- Hinge between the body of a small underwater robot and a folding side panel, 42 mm long. It swings through 90° and may resist with 0.3 N mm at most.
- Datum: the bend's axis at mid-length. The body's surface, over its copper, lies 1.82 mm above it and runs inward. The panel's outer surface, over its copper, lies 1.82 mm outward and runs 3.3 mm down. From 1.3 mm down, its middle 13 mm leans 4° inward. Seen from outside, x runs to the right.
- Dowels of 1 × 0.3 mm rise from the body at x = ±11.75 and ±15.5, 1.1 mm inward. The ribs that carry them back the bend with shoulders of 1.82 mm radius.
- Staple legs of 0.5 × 0.3 mm pass through the panel at x = ±0.65, ±9.35, ±11.15 and ±19.85, 0.65 mm down.
- Copper conductors cross the bend underneath, 3 mm wide in all at x = ±15.5 and 2 mm at ±4.5. They must not be stretched, and the staples' crowns must not touch them.
- Leg clamps 3.4 mm wide, with rounded roots, start 0.9 mm down at the same four places. Beside the outer ones, levers 0.3 mm thick pass out through the panel at x = ±13.65, from 1.1 mm down.
- A 1.2 mm wide foil must reach the copper on the body at x = −1.8.
- 10 needed a year.

The resistance limit sets the thickness. I use oriented PET, 0.036 mm thick, cut flat by laser and bent only as it is fitted. At 1.82 mm radius its strain is 0.018 / 1.84 = 1%.

Windows 3.38 and 2.4 mm wide open the whole bend over the conductors, with 0.2 mm to spare on each side, so the copper can bow freely. That leaves 30.4 mm of working hinge. Film this wide bends as a plate. At 4 GPa and a Poisson's ratio of 0.38 its moment is 4000 × 30.4 × 0.036³ / 12 / (1 − 0.38²) / 1.84 = 0.30 N mm. That is the whole allowance, and a stiffer film goes over it. Two more windows in the bend, 3.5 mm wide at x = ±8.5, would bring even a film of 5 GPa down to 0.29 N mm.

Just below the bend the film closes again, and lies between staple crowns and copper. The notches for the clamps are 4.4 mm wide, which leaves 0.2 mm beside the levers, and start 1.1 mm down. The film therefore runs on under the rounded roots, and no crown overhangs bare copper. Between the middle notches it is drawn straight, but is glued down along the panel's lean, 0.14 mm further in at the lower edge.

On the body it laps 2.3 mm, with 0.35 × 1.1 mm slots that locate it on the dowels. A 2.2 mm wide notch lets the foil down to the copper.

The part in FreeCAD (millimetres):

```python
"""Fold film. The hinge of a side sheet; it also keeps the staples off the tracks. Film and tabs are laid flat, and the tabs bow freely through its windows. The bend's axis lies at y = -9.5, z = 19.4; +Y is inward and +Z up."""

import math

import FreeCAD as App
import Part
from FreeCAD import Vector

FOIL = 0.05  # solid copper foil, glued down
TRACK_T = 0.022  # rolled copper of the tracks that bend with a fold
HINGE_T = 0.036  # oriented polyester of the folds
SHEET = 0.2  # polyester of the second layer
PLATE = 0.3  # polyester of the first layer, the side sheets, the ribs, the levers and the clip spacers
STAND_H = 21
LOWER_L = 42
LOWER_W = 19
DECK_Z = STAND_H + SHEET  # top of the second layer
FOLD_R = 1.8
SIDE_H = 3.3
FOLD_LAP, NOTCH_W = 2.3, 4.4  # the fold film's lap on the second layer and its notches for the clips
FOLD_Y, FOLD_Z = LOWER_W / 2, DECK_Z - FOLD_R  # centre of the fold's arc
HINGE_R = FOLD_R + TRACK_T
HEM_Z = FOLD_Z - SIDE_H
SLOT_W = PLATE + 0.05  # for a rib or a lever, glued in
STRIP_L = 17
STRIP_T = 0.2
ROOT_L = 4.5
BLADE_L = STRIP_L - ROOT_L
JAW_L = 6
JAW_T = 1.5
JAW_END_R = 0.4
PINCH = 0.01
JAW_OFF = STRIP_T / 2 - PINCH + FOIL + JAW_T / 2  # from the middle of the strip to the middle of a jaw
DRIVER_X, SUPPORTER_X = 15.5, 4.5
LEG_XS = (-DRIVER_X, -SUPPORTER_X, SUPPORTER_X, DRIVER_X)
STAPLE_L, STAPLE_W, STAPLE_T, MID_STAPLE_X = 9, 0.5, 0.3, 5
STAPLE_HOLE = 0.7
STAPLE_Z = BLADE_L + JAW_L + STAPLE_W / 2  # the roots of the jaws are set against the crowns
CROWN_XS = (-DRIVER_X, -MID_STAPLE_X, MID_STAPLE_X, DRIVER_X)
STAPLE_XS = [x + way * (STAPLE_L - STAPLE_T) / 2 for x in CROWN_XS for way in (-1, 1)]
NOTCH_Z = BLADE_L + JAW_L - JAW_END_R / 2  # the film runs on under the rounded roots, so that no crown overhangs bare copper
TRACK_W, TAB_W = 1.2, 2
TAB_ROOM = 0.2  # each side of the tabs, in the fold film's windows
SUPPORTER_Y = 8.8
STEM_X = -1.8
TAPE_W = 2.2
WINDOWS = [(x, (TAB_W if abs(x) == SUPPORTER_X else 2 * JAW_OFF + TRACK_W) + 2 * TAB_ROOM) for x in LEG_XS]
RIB_X = 11.75
RIB_XS = (RIB_X, -RIB_X, DRIVER_X, -DRIVER_X)  # the ribs that carry the dowels
TENON_Y = 8.4
TENON_W = 1
TENON_PLAY = 0.1


def fold_section(x, radius, thickness, lap, bottom):
    """A film that runs off the body, round the near fold and down to the height bottom."""
    def side(r):
        hem = Vector(x, -FOLD_Y - r, bottom)
        start = Vector(x, -FOLD_Y - r, FOLD_Z)
        middle = Vector(x, -FOLD_Y - r * math.sqrt(0.5), FOLD_Z + r * math.sqrt(0.5))
        end = Vector(x, -FOLD_Y, FOLD_Z + r)
        tip = Vector(x, -FOLD_Y + lap, FOLD_Z + r)
        edges = [
            Part.LineSegment(hem, start).toShape(),
            Part.Arc(start, middle, end).toShape(),
            Part.LineSegment(end, tip).toShape(),
        ]
        return edges, hem, tip

    inner, inner_hem, inner_tip = side(radius)
    outer, outer_hem, outer_tip = side(radius + thickness)
    lap_end = Part.LineSegment(inner_tip, outer_tip).toShape()
    hem_end = Part.LineSegment(outer_hem, inner_hem).toShape()
    return Part.Face(Part.Wire(inner + [lap_end] + outer[::-1] + [hem_end]))


film = fold_section(-LOWER_L / 2, HINGE_R, HINGE_T, FOLD_LAP, HEM_Z).extrude(Vector(LOWER_L, 0, 0))

depth = 2 * FOLD_R
cuts = []
for x in LEG_XS:
    cuts.append(Part.makeBox(NOTCH_W, depth, SIDE_H, Vector(x - NOTCH_W / 2, -FOLD_Y - depth, NOTCH_Z - SIDE_H)))
for x in STAPLE_XS:
    cuts.append(Part.makeCylinder(STAPLE_HOLE / 2, depth, Vector(x, -FOLD_Y, STAPLE_Z), Vector(0, -1, 0)))
for x, width in WINDOWS:
    cuts.append(Part.makeBox(width, depth, 2 * FOLD_R, Vector(x - width / 2, -FOLD_Y - depth, FOLD_Z)))

# lets the foil strip down onto the supporter track
cuts.append(Part.makeBox(TAPE_W, FOLD_LAP, SHEET, Vector(STEM_X - TAPE_W / 2, -SUPPORTER_Y - TRACK_W / 2, DECK_Z)))
slot_l = TENON_W + TENON_PLAY
for x in RIB_XS:
    cuts.append(Part.makeBox(SLOT_W, slot_l, SHEET, Vector(x - SLOT_W / 2, -TENON_Y - slot_l / 2, DECK_Z)))

result = film.cut(cuts).removeSplitter()
Part.show(result)
```
